A robot's driven wheel turns round a fixed motor, and this is its rotating body. Datum: the wheel's axis and the drum's inner rim face, z outward.

- A rubber tyre, bore 144.1 mm, is bonded on. It lies from z = 25 to 85, and its outer edge may overhang the drum by up to 3 mm.
- The fixed motor inside is 129 mm across and ends at z = 67. Its screw heads, within 127.5 mm, end at z = 70.
- A ring gear, 97.96 mm outside, seats at z = 78.2 with six M4 threads on a 43 mm radius.
- The planet gears turn within a diameter of 74 mm and end at z = 78.2. Their bushes, within 60 mm, end at z = 79.2.
- A fixed flange, 60 mm across, lies with its screw heads from z = 79.4 to 87.2. Past it, a 28 mm bearing, 7 mm wide, starts at z = 88.
- A cover with a 131.96 mm pilot closes the inner end, on six M3 screws at a 69.5 mm radius.
- Load: 535 N at the tyre, 23 N m peak.
- Mopped floors; grease inside.
- 300 a year.

Tyre, ring gear and bearing must run on one axis, so one piece carries all three. It is turned from 6061 bar in two chuckings. The 132 mm bore, the gear's 98 mm recess and the bearing seat all open inward and are cut together.

The bore clears the motor by 1.5 mm. The wall outside it is 6 mm under the tyre. At the inner end it grows to 147 mm across, which gives the tyre a shoulder and leaves metal round the M3 threads.

Inside the gear's seat I recess the face by 1.2 mm, to a diameter of 76 mm, so the planets don't rub. A 64 mm pocket clears the fixed flange by 2 mm all round.

The bearing's outer ring turns with the wheel and could creep, so its seat is 0.015 mm tight. The hub's end is closed by a 2.5 mm wall, so that side needs no shaft seal. The gear's six screws do pass through the face, so each gets sealant under its head: grease stays in and water stays out.

The part in build123d (millimetres):

```python
"""Wheel drum. Its inner rim face lies at z = 10 here, so heights are 10 more than in the brief."""

import math
from build123d import *

CLEAR = {3: 3.4, 4: 4.5, 5: 5.5, 8: 8.5}
TYRE_Z = (35, 95)
LEAD = 0.5
SEAT_TIGHT = 0.015  # N7 for the rings that turn with the wheel; each has a shoulder, and retaining compound for when the hub is warm
SMALL_BEARING = (15, 28, 7)
RELIEF_D = 25
HOUSING_SCREW_R = 61
GEAR_Z = 78.2
GEAR_W = 10
GEAR_END = GEAR_Z + GEAR_W
STUB_Z = 98
RING_D, RING_SCREW_R, PLANET_RELIEF = 98, 43, (76, 1.2)  # the drum stands clear of the planets' teeth
DRUM_D, DRUM_RIM, DRUM_BORE, DRUM_Z, DRUM_FACE, DRUM_END, DRUM_SCREW_R, DRUM_HUB = 144, 147, 132, 10, 93, 108.5, 69.5, (74, 64)


def polar(r, angle):
    return r * math.cos(math.radians(angle)), r * math.sin(math.radians(angle))


HOUSING_SCREWS, RING_SCREWS, DRUM_SCREWS = ([polar(r, 60 * k) for k in range(6)] for r in (HOUSING_SCREW_R, RING_SCREW_R, DRUM_SCREW_R))


def holes(points, d, plane=Plane.XY, depth=None):
    """Round bars to cut with: right through, or so deep below the plane."""
    with BuildPart() as bars:
        with BuildSketch(plane):
            with Locations(*points):
                Circle(d / 2)
        extrude(amount=-depth if depth else 1500, both=not depth)
    return bars.part


def broken(*corners):
    """A turned outline as (radius, height) from (diameter, height); a third number chamfers that corner."""
    points, out = [Vector(c[0] / 2, c[1]) for c in corners], []
    for k, (corner, at) in enumerate(zip(corners, points)):
        beside = (points[k - 1], points[(k + 1) % len(points)])
        out += [at + (p - at).normalized() * corner[2] for p in beside] if len(corner) > 2 else [at]
    return [(round(p.X, 4), round(p.Y, 4)) for p in out]


def half_section(outline, plane=Plane.XZ):
    with BuildSketch(plane) as section:
        with BuildLine():
            Polyline(*outline, close=True)
        make_face()
    return section.sketch


BORE, RACE, WIDE = SMALL_BEARING
RIM_TAP = 7
DRUM = broken((DRUM_BORE, DRUM_Z, LEAD), (DRUM_RIM, DRUM_Z, LEAD), (DRUM_RIM, TYRE_Z[0]), (DRUM_D, TYRE_Z[0]), (DRUM_D, DRUM_FACE, 1), (DRUM_HUB[0], DRUM_FACE), (DRUM_HUB[0], DRUM_END, 5), (0, DRUM_END),
              (0, STUB_Z + WIDE + 1), (RELIEF_D, STUB_Z + WIDE + 1), (RELIEF_D, STUB_Z + WIDE), (RACE - SEAT_TIGHT, STUB_Z + WIDE), (RACE - SEAT_TIGHT, STUB_Z, LEAD), (DRUM_HUB[1], STUB_Z),
              (DRUM_HUB[1], GEAR_END + PLANET_RELIEF[1]), (PLANET_RELIEF[0], GEAR_END + PLANET_RELIEF[1]), (PLANET_RELIEF[0], GEAR_END), (RING_D, GEAR_END), (RING_D, GEAR_END - 3, LEAD), (DRUM_BORE, GEAR_END - 3))

with BuildPart() as drum:
    revolve(half_section(DRUM), Axis.Z)
    add(holes(RING_SCREWS, CLEAR[4]) + holes(DRUM_SCREWS, 3, Plane.XY.offset(DRUM_Z + RIM_TAP), RIM_TAP), mode=Mode.SUBTRACT)

result = drum.part
```
